A welded tray is bolted between two aluminium mast columns, and its length varies from weld to weld. Fill what is left between the tray's end plate and the column, nominally 1 mm. If the gap stays open the screws draw the columns together, and the mast that slides between them binds.

The end plate is 46 wide and 118 high. It overlaps the column's flat face by 35 mm. Two M8 screws pass through the plate into threads in the column, one above the other 92 mm apart, 20 mm from the column's rear edge. Each joint carries 250 N down and 55 N m, held by the clamping. The fitter chooses the thickness at each joint, with the tray in place. 4,800 joints a year, in dry halls.

The shim is pressed between two flat faces and passes the tray's load on by friction, so flat sheet is enough: DC01, zinc plated, laser-cut. At each screw that load is 55 N m / 92 mm = 598 N across and 125 N down, together 611 N. Clamped with 10 kN, at a friction of 0.15, the joint holds 1,500 N there. The 1 mm one is the middle of a set, from which the fitter picks what fills the gap.

Loose washers would fill it too, but they would bear on two small rings and drop while the tray is offered up. One strip for both screws, 26 × 114 mm, spreads the clamping over most of the overlap and stays put once a screw is through. It is smaller than the end plate all round, so no edge sticks out.

The holes are 9 mm, normal clearance for M8, and the corners have a 5 mm radius, so it handles safely.

The part in build123d (millimetres):

```python
"""Tray shim, drawn where it sits: x runs to the rear, with the column's rear edge at 330;
y runs toward the column, whose face is at 335; z is up from the top of the tray's floor."""

from build123d import *

COLUMN_X = (115, 330)
COLUMN_Y = (335, 430)
TRAY_SHIM_T = 1
BEAM_X = (297, 337)
BEAM_H = 60
BEAM_END_T = 8
UP = (0, 0, 1)
EAST = (1, 0, 0)
NORTH = (0, 1, 0)
SOUTH = (0, -1, 0)
AXES = {"x": EAST, "y": NORTH, "z": UP}
CUT = Mode.SUBTRACT
UNDER = (Align.CENTER, Align.CENTER, Align.MAX)
PITCH = {3: 0.5, 4: 0.7, 5: 0.8, 6: 1, 8: 1.25, 10: 1.5, 12: 1.75}
CLEARANCE = {3: 3.4, 4: 4.5, 5: 5.5, 6: 6.6, 8: 9, 10: 11, 12: 13.5}
CAP, BUTTON, SUNK, GRUB = "ISO4762", "ISO7380", "ISO10642", "ISO4026"


def plane(axis, at):
    return {"x": Plane.YZ.offset(at), "y": Plane.XZ.offset(-at), "z": Plane.XY.offset(at)}[axis]


def facing(point, way):
    """A place at the point whose z looks along way."""
    return Location(Plane(point, x_dir=EAST if abs(way[0]) < 0.5 else NORTH, z_dir=way))


def prism(axis, corners, a, b, mode=Mode.ADD):
    """Extrudes a polygon from a to b; a third number rounds that corner."""
    with BuildSketch(plane(axis, a)) as sketch:
        Polygon(*[c[:2] for c in corners], align=None)
        for corner in corners:
            if len(corner) > 2:
                fillet(sketch.vertices().sort_by_distance((*corner[:2], 0))[0], corner[2])
    extrude(sketch.sketch, amount=b - a, dir=AXES[axis], mode=mode)


def rectangle(u0, u1, v0, v1, *radius):
    return [(u, v, *radius) for u, v in ((u0, v0), (u1, v0), (u1, v1), (u0, v1))]


class Screws:
    """A pattern of like screws: where their heads bear, the way the heads look, and the thickness that they clamp."""

    def __init__(self, kind, d, length, grip, way, points):
        self.kind, self.d, self.length, self.grip = kind, d, length, grip
        self.places = [facing(p, way) for p in points]
        self.name = f"{ {CAP: 'Cap', BUTTON: 'Button', SUNK: 'Countersunk', GRUB: 'Set'}[kind]} screw M{d}x{length}"

    def at(self, *frames):
        twin = Screws(self.kind, self.d, self.length, self.grip, UP, [])
        twin.places = [frame * place for frame in frames for place in self.places]
        return twin

    def side(self, sign, axis=1):
        """The same pattern for sign 1, its mirror image for -1."""
        flip = lambda v: tuple(c * sign if k == axis else c for k, c in enumerate(v))
        twin = self.at()
        twin.places = [facing(flip(p.position), flip(Plane(p).z_dir)) for p in self.places]
        return twin

    def pair(self, axis=1):
        twin = self.side(-1, axis)
        twin.places += self.places
        return twin

    def threads(self, depth):
        return [{"male": False, "d": self.d, "pitch": PITCH[self.d], "from": list((p * Pos(0, 0, -self.grip)).position), "to": list((p * Pos(0, 0, -self.grip - depth)).position)} for p in self.places]


def clear(*patterns):
    """Clearance holes through what the screws clamp."""
    for s in patterns:
        with Locations(*s.places):
            Cylinder(CLEARANCE[s.d] / 2, s.grip, align=UNDER, mode=CUT)
            if s.kind == SUNK:
                Cone(0, 1.12 * s.d, 1.12 * s.d, align=UNDER, mode=CUT)


TRAY_END_Y = (COLUMN_Y[0] - TRAY_SHIM_T - BEAM_END_T, COLUMN_Y[0] - TRAY_SHIM_T)
TRAY_SCREWS = Screws(CAP, 8, 20, BEAM_END_T + TRAY_SHIM_T, SOUTH, [(310, TRAY_END_Y[0], z) for z in (14, -BEAM_H - 18)])

with BuildPart() as part:
    prism("y", rectangle(BEAM_X[0], COLUMN_X[1] - 7, -BEAM_H - 29, 25, 5), TRAY_END_Y[1], COLUMN_Y[0])
    clear(TRAY_SCREWS)

result = part.part
```
